Behind a model aircraft's pusher propeller, one nut clamps the hub and also closes the collet that grips the motor shaft. It is the last thing on the shaft, with the fin and rudder about 0.3 m behind it in the airstream.

- Datum: the aft face of a plain washer, 10 mm in diameter, on which the nut bears.
- The stem is M5 x 0.8, left-hand, and stands 7 mm out of that face. Its last 0.5 mm is chamfered.
- The nut must never bottom on the stem.
- The motor gives up to 0.12 N·m, at up to 24,400 rpm, so the part must run true.
- Owners change propellers in a field. They should be able to tighten the nut with any thin rod or small screwdriver.
- Nothing on the shaft stands behind it. It should end in a smooth, tapering shape.
- 10,000 a year.

Running true at 24,400 rpm calls for a thread and an outside cut on one axis, so the nut is turned from aluminium 6061-T6 bar. Aluminium also keeps the overhung mass low.

The base is 12 mm across, which covers the 10 mm washer, and stays cylindrical for 4 mm. From there an arc tapers to a blunt 1.5 mm tip, 18 mm from the base.

The left-hand M5 thread is 8.5 mm deep in a hole drilled to 10 mm. The stem enters by 7 mm, so it engages about 6.5 mm of thread and cannot bottom.

A 2 mm cross hole, 13.5 mm from the base, takes a thin rod as a tommy bar. It lies beyond the point of the drilled hole, with about 1.2 mm of metal between them. The nut is still 7.5 mm across there, so about 2.8 mm of metal remains on each side of the rod.

CAD program (FreeCAD, mm):

```python
"""Spinner. A left-hand M5 nut, tightened by a tommy bar."""

import math
import FreeCAD as App
import Part
from FreeCAD import Vector

STEM_D = 5
STEM_PITCH = 0.8
HUB_D = 12
SPINNER_L, SPINNER_BAND, SPINNER_TIP, SPINNER_THREAD, SPINNER_DRILL, TOMMY_D, TOMMY_Z = 18, 4, 1.5, 8.5, 10, 2, 13.5


def drill_point(d):
    return d / 2 / math.tan(math.radians(59))


SPINNER_R = ((SPINNER_L - SPINNER_BAND) ** 2 + (HUB_D / 2 - SPINNER_TIP / 2) ** 2) / (HUB_D - SPINNER_TIP)  # its ogive

tap_d = STEM_D - STEM_PITCH
outline = Part.makePolygon([
    Vector(SPINNER_TIP / 2, 0, SPINNER_L),
    Vector(0, 0, SPINNER_L),
    Vector(0, 0, SPINNER_DRILL + drill_point(tap_d)),
    Vector(tap_d / 2, 0, SPINNER_DRILL),
    Vector(tap_d / 2, 0, SPINNER_THREAD),
    Vector(STEM_D / 2, 0, SPINNER_THREAD),
    Vector(STEM_D / 2, 0, 0),
    Vector(HUB_D / 2, 0, 0),
    Vector(HUB_D / 2, 0, SPINNER_BAND),
])

# The ogive leaves the band tangentially, so its centre is level with the band's top
half_angle = math.asin((SPINNER_L - SPINNER_BAND) / SPINNER_R) / 2
ogive = Part.Arc(
    Vector(HUB_D / 2, 0, SPINNER_BAND),
    Vector(HUB_D / 2 - SPINNER_R * (1 - math.cos(half_angle)), 0, SPINNER_BAND + SPINNER_R * math.sin(half_angle)),
    Vector(SPINNER_TIP / 2, 0, SPINNER_L),
).toShape()

profile = Part.Face(Part.Wire(outline.Edges + [ogive]))
spinner = profile.revolve(Vector(0, 0, 0), Vector(0, 0, 1), 360)

tommy_hole = Part.makeCylinder(TOMMY_D / 2, HUB_D, Vector(-HUB_D / 2, 0, TOMMY_Z), Vector(1, 0, 0))
spinner = spinner.cut(tommy_hole)

result = spinner
Part.show(result)
```
